A robot's shelf slides sideways between two columns and is left with a gap of 1 mm at each end, measured between bare metal; shelf and columns are painted. Fill that gap, so that the screws don't bend the shelf's end flange when they are tightened. The flange is upright, reaches 21 mm above the shelf's underside, and is held by four M4 screws in a row at 14 mm, 41 and 54 mm either side of the middle. The filler can only go in from above, with the screws already started, and shouldn't show over the flange. The joint is wiped with a damp cloth now and then. Six go into each robot: 9,000 a year.

The filler has to pass four screws on its way down, so it is a comb: a strip with four slots open at the lower edge. Each slot is 4.5 mm wide, and its round end is centred at half height, where it stops on its screw and sets the strip's position.

The strip is 14 mm high and centred on the screws, so its upper edge ends level with the flange, at 21 mm. It is 124 mm long, which leaves almost 6 mm outside the last slots. Between the two slots of each pair, 8.5 mm of metal remains to carry the clamping force.

I cut it by laser from 0.8 mm 5052 aluminium sheet. The sheet's own thickness is the working size, and the alloy stands damp without a coat that would add to it. Paint, at about 0.07 mm on each of the two faces, narrows the gap to 0.86 mm, and a 1 mm strip would miss that by 0.14 mm. At 0.8 mm the strip slides in, and the screws have only 0.06 mm left to close. Tumbling takes off the burr, which would otherwise hold the joint open. The outer corners are R2.

CAD program (FreeCAD, mm):

```python
"""Tray shim. Goes in from above between flange and column, before the screws are tightened."""

import FreeCAD as App
import Part
from FreeCAD import Vector

CLEAR = {3: 3.4, 4: 4.5, 5: 5.5, 6: 6.6, 10: 10.5}  # clearance holes
TRAY_SCREW_XS = (-54, -41, 41, 54)
SHIM_T, SHIM_L, SHIM_H = 0.8, 124, 14  # paint narrows the 1 mm gap to 0.86

shim = Part.makeBox(SHIM_L, SHIM_H, SHIM_T, Vector(-SHIM_L / 2, -SHIM_H / 2, 0))
shim = shim.makeFillet(2, [e for e in shim.Edges if e.BoundBox.ZLength > SHIM_T / 2])

# slots open to the lower edge, round end at the screw
r = CLEAR[4] / 2
slots = []
for x in TRAY_SCREW_XS:
    a = Vector(x - r, -SHIM_H, 0)
    b = Vector(x - r, 0, 0)
    c = Vector(x + r, 0, 0)
    d = Vector(x + r, -SHIM_H, 0)
    profile = Part.Wire([
        Part.LineSegment(a, b).toShape(),
        Part.Arc(b, Vector(x, r, 0), c).toShape(),
        Part.LineSegment(c, d).toShape(),
        Part.LineSegment(d, a).toShape(),
    ])
    slots.append(Part.Face(profile).extrude(Vector(0, 0, SHIM_T)))
shim = shim.cut(slots).removeSplitter()

result = shim
Part.show(result)
```
